- Leads a charging station's tongue onto two spring contacts in a robotic mower's nose.
- Datum: x forward from the line of the two fixing points, y from the centre line, heights above the lawn.
- Fixing: two bosses on the shell, facing down, at x 0, y ±52, height 134, with pilots for 2.9 mm screws.
- Tongue: 60 wide, 12 thick, front corners of 8 mm. It enters from the front; its tip may come 5 mm low or 10 mm to one side. Ribs on the shell hold its top under a height of 111.5.
- Contacts: 10 mm wide at y ±20, fixed to the chassis. Their tips reach x -5; their knees stand at a height of 101.2 and must be pressed down 3 to 4 mm.
- The shell floats 5 mm lengthways, and its nose 7 mm sideways, past the contacts.
- The nose's inner wall: x 22 at a height of 85, x 13 at 134.
- Sun, rain. 30,000 a year.

Four surfaces do the work. A ramp rises from a height of 86.5 to 97.5 and lifts a low tongue; lying on the ramp's top, the tongue presses the contacts' knees down 3.7 mm. Two side walls close from about 81 to 67 mm apart at the tongue's level, which centres it within 3.5 mm.

A bar across the funnel holds the tongue down. Under the shell's ribs alone the contacts could lift it 2 mm off the ramp, and there it would press the knees only 1.7 mm, 1.3 mm short of the need. The bar's underside, at a height of 109.8, stops a level tongue after 0.3 mm, so the knees are pressed 3.4 to 3.7 mm. A tongue that tilts its tip up is caught between the bar's rear edge and the ramp's top, 7 mm apart. Over the knees, 16.5 mm behind the ramp's top, it rises 0.3 x 16.5 / 7 = 0.7 mm and presses them 3.0 mm: just enough, with the shell at rest. With the shell 5 mm forward it would rise 0.3 x 21.5 / 7 = 0.9 mm and press them only 2.8 mm, 0.2 mm short. As the mower drives in, though, the tongue pushes the shell back, which brings the ramp's top nearer to the knees.

The bar lies at x -3 to 2. There the shell's ribs already slope up toward the port and clear it by nearly 2 mm, and the contacts' tips stay 1.5 mm behind it as the guide goes in from below. The bar has a price: a tongue that comes more than 1.8 mm above the ramp's top strikes its front edge, before the ribs can lead it down. The brief allows for a low tongue only.

The guide moves with the shell and the contacts don't. The ramp's floor therefore stops at x 3, and a notch 66 mm wide behind it leaves 8 mm beside each contact for the 7 mm of swing. Lengthways, 5 mm of float still leaves nearly 3 mm before the tips.

But for the bar the top stays open, as the shell's ribs form the rest of the roof. One core then fills the funnel from above, and 3 degrees of draft on the walls lets it out. A second core comes up through the notch and forms the way under the bar; there the notch widens to the walls, and their inner faces have 1 degree of draft the other way. An ear at the top of each wall takes a screw from below.

Walls, ramp and bar are about 2.5 mm thick. The part is seen through the port and stands in the sun, so it is injection moulded in ASA.

CAD program (CadQuery, mm):

```python
"""Dock guide. The funnel behind the port: its walls and its ramp lead the station's tongue onto the contacts.

Here x counts from the mower's drive axle, so the line of the two fixing points lies at x 362.
"""

import math
import cadquery as cq

DRAFT = 1
SMALL_HOLE = 3.4
SEAT_FLOOR = 2.5
GUIDE = [(400, 51), (345, 35)]
GUIDE_FLOOR, GUIDE_NOTCH = [(410, 86.5, 0), (382, 86.5, 0), (367, 97.5, 3), (335, 97.5, 0)], (365, 33)  # its ramp; the room for the contacts, wherever the shell floats
GUIDE_BAR = [(364, 111.3, 0), (361.5, 109.8, 2), (359, 109.8, 0)]  # underside of the bar that holds the tongue down; with the shell at rest it lies ahead of the contacts' tips
GUIDE_ROOM = [(355, 80), (382, 80), (381.5, 92), (370, 140), (356, 140)]
GUIDE_Z, GUIDE_SCREW = (84, 134), (362, 52)


def outline(by, z):
    """The funnel's outline at height z, its sides moved inward."""
    (x1, y1), (x0, y0) = GUIDE
    slope = (y1 - y0) / (x1 - x0)
    half = [(x, y0 + slope * (x - x0) - by * math.hypot(1, slope)) for x in (x1 - by, x0 + by)]
    points = [(x, y, z) for x, y in half] + [(x, -y, z) for x, y in reversed(half)]
    return cq.Wire.makePolygon(points, close=True)


def prism(by, z0, z1, draft=DRAFT):
    """The funnel's outline, inset at z0, drawn to z1 and narrowing by the draft."""
    end = by + abs(z1 - z0) * math.tan(math.radians(draft))
    return cq.Workplane(obj=cq.Solid.makeLoft([outline(by, z0), outline(end, z1)], True))


def under(line, drop=0, width=500, floor=0):
    """All that lies under a side view's line (x, z, radius)."""
    corners = [(x, z - drop) for x, z, r in line] + [(line[-1][0], floor), (line[0][0], floor)]
    body = cq.Workplane("XZ", origin=(0, width / 2, 0)).polyline(corners).close().extrude(width)
    for x, z, r in line:
        if r:
            body = body.edges(cq.selectors.NearestToPointSelector((x, 0, z - drop))).fillet(r)
    return body


def guide_form(wall=0):
    return prism(wall, GUIDE_Z[1] + wall, GUIDE_Z[0] + wall, 3).cut(under(GUIDE_FLOOR, 1.2 * (SEAT_FLOOR - wall)))


def guide_room():
    """What the nose leaves for the guide."""
    return cq.Workplane("XZ", origin=(0, 65, 0)).polyline(GUIDE_ROOM).close().extrude(130)


x, y = GUIDE_SCREW
lugs = (
    cq.Workplane("XY", origin=(0, 0, GUIDE_Z[1] - SEAT_FLOOR))
    .pushPoints([(x, y - 8), (x, 8 - y)])
    .rect(10, 26)
    .extrude(SEAT_FLOOR)
    .edges("|Z")
    .fillet(4.5)
)
guide = guide_form().union(lugs).cut(guide_form(SEAT_FLOOR))

# the bar, and the way under it, which a core forms from below
guide = guide.union(under(GUIDE_BAR, -SEAT_FLOOR).intersect(guide_form()))
guide = guide.cut(under(GUIDE_BAR).intersect(prism(4, *GUIDE_Z)))
guide = guide.intersect(guide_room())

end, half = GUIDE_NOTCH
notch = (
    cq.Workplane("XY", origin=(end - 20, 0, GUIDE_Z[0]))
    .rect(40, 2 * half)
    .extrude(GUIDE_FLOOR[-1][1] + 1 - GUIDE_Z[0])
    .edges("|Z")
    .fillet(1.5)
)
bores = (
    cq.Workplane("XY", origin=(0, 0, GUIDE_Z[1] - 4))
    .pushPoints([(x, y), (x, -y)])
    .circle(SMALL_HOLE / 2)
    .extrude(4)
)

result = guide.cut(notch).cut(bores)
```
